- Gathers the side light of three white LEDs in an underwater lamp and sends it forward.
- Datum: the front face of the LED board, a disc of Ø23.6, 1.6 mm thick, that lies on the pocket's floor.
- The board lies in a round pocket of Ø24.2. A flat acrylic window closes the pocket 6.9 mm in front of the board.
- Two M2 screws hold the board, 7.2 mm either side of the centre. Their heads are Ø3.8 and 2 mm high.
- The window is clamped on its own seal, and nothing in the pocket may hold it off.
- Dry air inside; the lamp body is cooled by water. No load beyond handling.
- 100 a year.

A ring with a bright inner cone does the job, and it needs no fastening: pocket, board and window keep it in place. I turn it from 6061 and polish the cone, which gives a mirror without plating.

The outside is Ø24, so it drops into the pocket with 0.1 mm all round. It is 6.6 mm high, 0.3 mm short of the window. Circuit boards are sold to 10% in thickness, here 0.16 mm, so with a gap of only 0.1 mm the reflector would hold the window off by 0.06 mm on the thickest board. Of the 0.3 mm, that board leaves 0.14 mm for the tolerances of the turned parts.

The screw heads reach 9.1 mm from the centre. A throat of Ø20 clears them by 0.9 mm. From there the cone opens to Ø22.6 at the window, about 11° a side, and leaves a front edge 0.7 mm wide. A wider mouth would thin that edge further.

The part in FreeCAD (millimetres):

```python
"""Reflector. The LED board's front face is at z = 3.6, and z runs toward the window."""

import FreeCAD as App
import Part
from FreeCAD import Vector

WINDOW_GAP = 0.3  # the thickest board takes 0.16 of it
LAMP_SHOULDER = 2
LAMP_END = 10.5
BOARD_T = 1.6
REFLECTOR_D, REFLECTOR_THROAT, REFLECTOR_MOUTH = 24, 20, 22.6


def half_section(*corners):
    """Half the section of a turned piece, from (diameter, z) corners."""
    points = [Vector(d / 2, 0, z) for d, z in corners]
    return Part.Face(Part.makePolygon(points + points[:1]))


section = half_section(
    (REFLECTOR_THROAT, LAMP_SHOULDER + BOARD_T),
    (REFLECTOR_D, LAMP_SHOULDER + BOARD_T),
    (REFLECTOR_D, LAMP_END - WINDOW_GAP),
    (REFLECTOR_MOUTH, LAMP_END - WINDOW_GAP),
)

result = section.revolve(Vector(0, 0, 0), Vector(0, 0, 1), 360)
Part.show(result)
```
